People's shoes must be kept off the left front wheel of an indoor patrol robot. The wheel is 140 mm across and 37 mm wide over its rollers, and this part covers its upper half and outer side. Take the wheel's centre as datum. A 9.5 mm arm plate lies 25.5 to 35 mm outboard. It leaves the axle rearward and upward at 35°, and has M4 threads 30 and 56 mm along that line. The axle's screw head reaches 39.9 mm outboard. On the inner side a collar, a nut and the axle's end, up to 24 mm across, stand out to 26.5 mm. The part must go on with wheel and arm already fitted, and the wheel must meet 15 mm sills first. Ten a year are wanted, with a painted finish.

Ten a year suit printing. I use PETG with 2.4 mm walls, printed outer face down on supports and then painted.

The shell has an outside radius of 75 mm, which leaves 2.6 mm round the wheel. Its closed face lies 43.5 mm outboard, so its inside clears the axle's screw head by 1.2 mm. The inner side stays open for collar and nut, apart from a 6 mm lip that stiffens the rim.

Below the axle, the rim and the outer face run straight down to 20 mm above the floor. An edge 12 mm below the axle would stand 58 mm above the floor, and a shoe's toe would fit under it and meet the tyre. A 15 mm sill passes 5 mm under the guard, so it reaches the tyre first. The opening is about 145 mm wide, and the guard drops over the 140 mm wheel. A slot up the rear of the rim lets the arm in.

Two hollow bosses reach down to the arm. Their M4 screws sit in wells and clamp a 3 mm floor.

The part in FreeCAD (millimetres):

```python
"""Left guard. A guard over an omni wheel, half-round above the axle and straight below it. x runs rearward, y up and z outboard; the wheel's centre lies at (-272, 70, 75.5)."""

import math
import FreeCAD as App
import Part
from FreeCAD import Vector

PLATE = 9.53
WALL = 2.4  # printed covers
CLEAR = {3: 3.4, 4: 4.5, 5: 5.5, 6: 6.6}
OMNI_D = 140
FRONT_Z = OMNI_D / 2
FRONT_Y = -272
ROCKER_X = 101
GUARD_R, GUARD_IN, GUARD_OUT, GUARD_ROUND, GUARD_LOW = 75, 54, 119, 8, 50  # the walls end so far below the axle, 20 above the floor
FRONT_ARM_SLOPE, GUARD_SCREWS = 35, (30, 56)


def polar(radius, degrees):
    return radius * math.cos(math.radians(degrees)), radius * math.sin(math.radians(degrees))


def half_section(corners):
    """A face inside (radius, z) corners, to revolve about the wheel's axis; a third number rounds that corner."""
    points, ends, edges = [Vector(FRONT_Y + c[0], FRONT_Z, c[1]) for c in corners], [], []
    for k, (corner, here) in enumerate(zip(corners, points)):
        size = corner[2] if len(corner) > 2 else 0
        back, ahead = (points[k - 1] - here).normalize(), (points[(k + 1) % len(points)] - here).normalize()
        half = back.getAngle(ahead) / 2
        reach = size / math.tan(half)
        middle = here + (back + ahead).normalize() * (size / math.sin(half) - size)
        ends.append((here + back * reach, middle, here + ahead * reach))
    for k, (a, middle, b) in enumerate(ends):
        if (b - a).Length > 1e-6:
            edges.append(Part.Arc(a, middle, b).toShape())
        edges.append(Part.LineSegment(b, ends[(k + 1) % len(ends)][0]).toShape())
    return Part.Face(Part.Wire(edges))


def holes(shape, spots, diameter, depth, z):
    """Holes that go in along -z from the height z."""
    return shape.cut([Part.makeCylinder(diameter / 2, depth, Vector(x, y, z - depth)) for x, y in spots])


WELL_D, WELL_FLOOR = 8.6, 3  # the screws of the covers sit at the bottom of wells


def screw_wells(shape, spots, seat, face):
    """Hollow bosses from a cover's face down to the plate that carries it."""
    bosses = [Part.makeCylinder(WELL_D / 2 + 1.8, face - seat - 1, Vector(x, y, seat)) for x, y in spots]
    shape = shape.multiFuse(bosses).removeSplitter()
    shape = holes(shape, spots, WELL_D, face - seat - WELL_FLOOR + 5, face + 5)
    return holes(shape, spots, CLEAR[4], face - seat, face)


GUARD_SPOTS = []
for along in GUARD_SCREWS:
    dx, dy = polar(along, FRONT_ARM_SLOPE)
    GUARD_SPOTS.append((FRONT_Y + dx, FRONT_Z + dy))

inner, lip = GUARD_R - WALL, GUARD_R - 6
section = half_section([(0, GUARD_OUT), (GUARD_R, GUARD_OUT, GUARD_ROUND), (GUARD_R, GUARD_IN, 5), (lip, GUARD_IN), (lip, GUARD_IN + WALL),
                        (inner, GUARD_IN + WALL, 5 - WALL), (inner, GUARD_OUT - WALL, GUARD_ROUND - WALL), (0, GUARD_OUT - WALL)])
centre = Vector(FRONT_Y, FRONT_Z, 0)

guard = section.revolve(centre, Vector(0, 0, 1), 180)
side = section.extrude(Vector(0, -GUARD_LOW, 0))  # keeps a shoe's toe from under the edge
guard = guard.multiFuse([side, side.mirror(centre, Vector(1, 0, 0))]).removeSplitter()
guard = guard.makeFillet(0.8, [e for e in guard.Edges if abs(e.CenterOfMass.y - (FRONT_Z - GUARD_LOW)) < 1e-3])

# the arm's way in, open at the lower edge
way = Part.makeBox(60, 126, PLATE + 2, Vector(GUARD_R - 20 - 30, -35 - 63, 0))
way = way.rotated(Vector(0, 0, 0), Vector(0, 0, 1), FRONT_ARM_SLOPE)
guard = guard.cut(way.translated(Vector(FRONT_Y, FRONT_Z, ROCKER_X - 1)))

guard = screw_wells(guard, GUARD_SPOTS, ROCKER_X + PLATE, GUARD_OUT)

result = guard
Part.show(result)
```
